A piston full of magnets runs at up to 500 mm/s in a greased stainless tube of 16 mm bore, and its 15.4 mm steel yokes must never touch the wall. This bearing does that from a groove in the piston's 15.5 mm aluminium end: 13.6 mm at the root and 5 mm wide, which is our datum. It carries the piston's own weight and the sideways pull of the magnets, at up to 60 °C, and has to be fitted by hand without taking the groove apart. We use 4,800 a year.

Acetal slides well on greased steel and is springy enough to open over the 15.5 mm body and close into the groove. For that the ring is split, with a 1 mm gap. The gap also takes up heat: 40 °C of warming lengthens the 46 mm circumference by about 0.2 mm.

The outside is 15.8 mm, so the piston has 0.2 mm of play in the bore. The body behind it, at 15.5 mm, stays clear of the wall. Because the ring rests on the groove's root, its 1.1 mm wall sets the play, and the moulded diameter matters little.

It is 4.8 mm wide, which leaves 0.1 mm at each side of the groove. One end has 0.3 mm chamfers. Injection moulding makes the split ring in one shot, gated opposite the gap.

The model, in FreeCAD:

```python
"""Piston wear ring."""

import FreeCAD as App
import Part
from FreeCAD import Vector

EDGE = 0.3  # broken edges and lead-ins
BORE = 16
RUNNING_PLAY = 0.2
WEAR_RING_GAP, WEAR_RING_FLOAT = 1, 0.1  # the split, and the play at each end
BAND_W = 5
BAND_ROOT = 13.6
BAND_D = BORE - RUNNING_PLAY


def plain_ring(outside, inside, thickness):
    ring = Part.makeCylinder(outside / 2, thickness)
    return ring.cut(Part.makeCylinder(inside / 2, thickness))


outside = BAND_D
inside = BAND_ROOT
seat = BAND_W

thickness = seat - 2 * WEAR_RING_FLOAT
band = plain_ring(outside, inside, thickness)
top_edges = [
    e for e in band.Edges
    if isinstance(e.Curve, Part.Circle) and abs(e.CenterOfMass.z - thickness) < 1e-4
]
band = band.makeChamfer(EDGE, top_edges)
band = band.cut(Part.makeBox(outside, WEAR_RING_GAP, seat, Vector(0, -WEAR_RING_GAP / 2, 0)))

result = band
Part.show(result)
```
